Where a robot's cable bundle enters and leaves its corrugated conduit, it has to be gripped, so that pulls and twists don't reach the plugs. Each end has a plastic fitting with a 42 mm bore. Above the bore the fitting widens to a socket 54.6 mm across and 35 mm deep, into which the 54.5 mm conduit is pushed and clipped; the conduit may give up a few millimetres of that depth.

The bundle holds loose wires, screened cables and two 6 mm air hoses, about 20 mm across when loosely tied. It can't be threaded through a closed ring once its plugs are on. The fitting turns with the arm and takes the bundle with it. There are two ends to each robot, so 800 a year.

The grip must hold hoses and thin wires together without crushing any, so I use soft polyurethane. It is turned from rod and slit on one side by 1.5 mm, so it can be opened and laid round the finished bundle.

The body is 42.5 mm across, for a 42 mm bore. Pushing it in closes the slit and squeezes the bundle. The inner bore is 16 mm, less than the loose bundle, so the cables are packed together and held by friction over 17 mm of length. Chamfers of 1.5 mm at both mouths keep edges off the wires as they flex.

A brim 54 mm across and 3 mm thick rests on the step at the bottom of the socket. The conduit's end comes down on it, so the bush can move neither way and needs no fastening of its own. This costs the conduit 3 of its 35 mm. A 1 mm chamfer at the other end starts the body in the bore.

The model, in FreeCAD:

```python
"""Cable bush."""

import FreeCAD as App
import Part
from FreeCAD import Vector

LEAD_IN = 0.5
STRETCH = 0.5
CONDUIT_D = 54.5
GRIP_BORE, GRIP_L, GRIP_BRIM, GRIP_SLIT = 16, 20, 3, 1.5  # a slit bush of soft polyurethane in each fitting squeezes the bundle; the conduit's end holds its brim down
FITTING_BORE = 42


def half_section(*points):
    corners = [Vector(x, 0, z) for x, z in points]
    return Part.Face(Part.makePolygon(corners + corners[:1]))


def rim(d, z0, z1, edge=LEAD_IN):
    """Outline of a diameter with both edges chamfered; a negative edge suits a bore."""
    return [(d / 2 - edge, z0), (d / 2, z0 + abs(edge)), (d / 2, z1 - abs(edge)), (d / 2 - edge, z1)]


def turned(outside, inside):
    return half_section(*outside, *inside[::-1]).revolve(Vector(0, 0, 0), Vector(0, 0, 1), 360)


CABLE_BUSH = ([*rim(FITTING_BORE + STRETCH, 0, GRIP_L, 1)[:2], ((FITTING_BORE + STRETCH) / 2, GRIP_L - GRIP_BRIM), *rim(CONDUIT_D - 0.5, GRIP_L - GRIP_BRIM, GRIP_L)],
              rim(GRIP_BORE, 0, GRIP_L, -1.5))

bush = turned(*CABLE_BUSH)
bush = bush.cut(Part.makeBox(CONDUIT_D, GRIP_SLIT, GRIP_L, Vector(0, -GRIP_SLIT / 2, 0)))

result = bush
Part.show(result)
```
